A countershaft carries the drive from engine belts to cutter belts on a mower. Design the shaft; 300 a year.

All places are from its inner end. Two pulleys, bored 25 with 8 mm keyways, have hubs from 0 to 18 mm and from 220 to 238 mm. Their keys are 8 × 7 × 18, with round ends. An M5 set screw over the key holds each pulley in its place. The belts pull at 12 and 226 mm. Two bearings, also bored 25 and locked by grub screws, cover 37.5 to 64.5 and 138.5 to 165.5 mm. Both are fitted before the shaft, which then goes in endways.

A hull wall stands 3 mm beyond the outer pulley; the inner end has room. The belts pull with up to 610 N on the inner pulley and 650 N on the outer. Torque peaks at 17.5 N m, at 3,600 rpm. Damp and dusty.

Both bearings and both pulleys have the same bore, and the shaft must slide through the bearings. So it is a plain 25 mm bar, 238 mm long, with no shoulders.

The outer belt pull governs: 650 N acts 74 mm outside the bearing's middle. That is 48 N m, or 31 MPa in a 25 mm section. The key presses harder: 17.5 N m at 12.5 mm is 1,400 N on 3.3 × 10 mm of flank, as the round of the bar takes 0.7 mm off the keyway's 4 mm. That is 42 MPa. C45 suits that.

Bright bar is faced, chamfered 1 mm, ground, and milled with a keyway 4 mm deep at each end. The keyways run out at the ends and stop 18 mm in. The inner end is tapped M10, 20 deep, for a retaining washer. The outer end has no room for a screw head, so it is left plain. Zinc covers all but the seats. It adds up to 0.02 mm to the diameter, and would jam in the outer bearing as the shaft goes in. So between the seats the bar is first ground 0.05 mm smaller, which the model does not show.

The model, in CadQuery:

```python
"""Countershaft."""

import cadquery as cq

SHAFT_D = 25
KEY_W = 8
KEY_H = 7
KEY_DEPTH = 4
KEY_FLOOR = SHAFT_D / 2 - KEY_DEPTH
PULLEY_W = 18
TWIN_W = 24
ROTOR_BELT_Y = -295
ENGINE_BELT_Y = -81
COUNTER_L = ENGINE_BELT_Y - ROTOR_BELT_Y + TWIN_W


def shaft_keyway(z_from, z_to):
    """The cutter of a round-ended keyway, from its floor outwards, in a 25 shaft along z."""
    return (
        cq.Workplane("YZ", origin=(KEY_FLOOR, 0, (z_from + z_to) / 2))
        .slot2D(abs(z_to - z_from), KEY_W, 90)
        .extrude(KEY_H)
    )


COUNTER_THREAD, COUNTER_DRILLED = 20, 26
COUNTER_KEYWAYS = ((-KEY_W, PULLEY_W), (COUNTER_L - PULLEY_W, COUNTER_L + KEY_W))

# Threaded hole in the low end, with its drill tip
threaded_hole = (
    cq.Workplane("XZ")
    .polyline([
        (0, 0),
        (10 / 2, 0),
        (10 / 2, COUNTER_THREAD),
        (8.5 / 2, COUNTER_THREAD),
        (8.5 / 2, COUNTER_DRILLED),
        (0, COUNTER_DRILLED + 2.5),
    ])
    .close()
    .revolve(360, (0, 0, 0), (0, 1, 0))
)

shaft = (
    cq.Workplane("XY")
    .circle(SHAFT_D / 2)
    .extrude(COUNTER_L)
    .faces("<Z or >Z")
    .edges()
    .chamfer(1)
    .cut(threaded_hole)
)
for ends in COUNTER_KEYWAYS:
    shaft = shaft.cut(shaft_keyway(*ends))

result = shaft
```
